Four of these posts hold the roof of a robot's luggage bay 609 mm above its floor, 2,000 of them a year. Both plates are 4 mm thick and have a 6.6 mm hole on the post's axis for an M6 x 16 screw; taking the floor's top as datum, 4.2 mm screws also cross the post from side to side at 38, 258 and 558 mm, from a plastic liner on one face into the bosses of an outer cover on the opposite face, and these two lie 20 mm apart. Each post carries about 100 N along its axis and 15 N sideways at its top when somebody pushes the robot's shoulder.

Liner and cover bosses are 20 mm apart, so a standard 20 x 20 aluminium section fills the gap and lets the cross screws clamp liner and cover against it. It only needs sawing to 609 mm, drilling and tapping.

The section's 5 mm core takes an M6 thread at each end, 16 mm deep; the screw reaches 12 mm into it. A sideways load of 15 N puts 15 × 0.609 / 2 = 4.6 N m on each end. The square-cut foot resists that over half its width, 4.6 / 0.010 = 460 N, well within an M6 screw's clamping force.

The stock has slots in two faces. I turn these fore and aft, so that liner and bosses bear on closed faces. The three cross holes are 5.5 mm for 4.2 mm screws, because long plastic covers shrink unevenly and their bosses wander.

The model, in CadQuery:

```python
"""Upright."""

import cadquery as cq

SIDE_BOSS_Z = (300, 520, 820)
PLATE_T = 4
FLOOR_Z = 258
ROOF_Z = 871
FLOOR_TOP = FLOOR_Z + PLATE_T
UPRIGHT = 20
LOOSE_M4 = 5.5  # in and for long mouldings, whose shrinkage scatters


def slot_profile():
    """A 20 x 20 aluminium section with two 6 mm T-slots; its other two faces are closed, for the screws. The outline and two chambers."""
    corner, chamber = [(9.2, -10), (10, -9.2)], [(8.2, -5.8), (7, -5.8), (4.4, -3.2), (4.4, 3.2), (7, 5.8), (8.2, 5.8)]
    slotted = [*corner, (10, -3), (8.2, -3), *chamber, (8.2, 3), (10, 3)]
    half = corner + [(-v, u) for u, v in slotted]
    return half + [(-u, -v) for u, v in half], chamber, [(-u, -v) for u, v in chamber]


UPRIGHT_L, UPRIGHT_CORE, UPRIGHT_THREAD = ROOF_Z - FLOOR_TOP, 5, 16


def make_upright():
    outline, right, left = slot_profile()
    upright = (
        cq.Workplane("XY")
        .polyline(outline).close()
        .polyline(right).close()
        .polyline(left).close()
        .moveTo(0, 0).circle(UPRIGHT_CORE / 2)
        .extrude(UPRIGHT_L)
    )
    thread = cq.Workplane("XY").circle(6 / 2).extrude(UPRIGHT_THREAD)
    screws = (
        cq.Workplane("YZ")
        .pushPoints([(0, z - FLOOR_TOP) for z in SIDE_BOSS_Z])
        .circle(LOOSE_M4 / 2)
        .extrude(UPRIGHT / 2 + 1, both=True)
    )
    return (
        upright
        .cut(thread)
        .cut(thread.translate((0, 0, UPRIGHT_L - UPRIGHT_THREAD)))
        .cut(screws)
    )


result = make_upright()
```
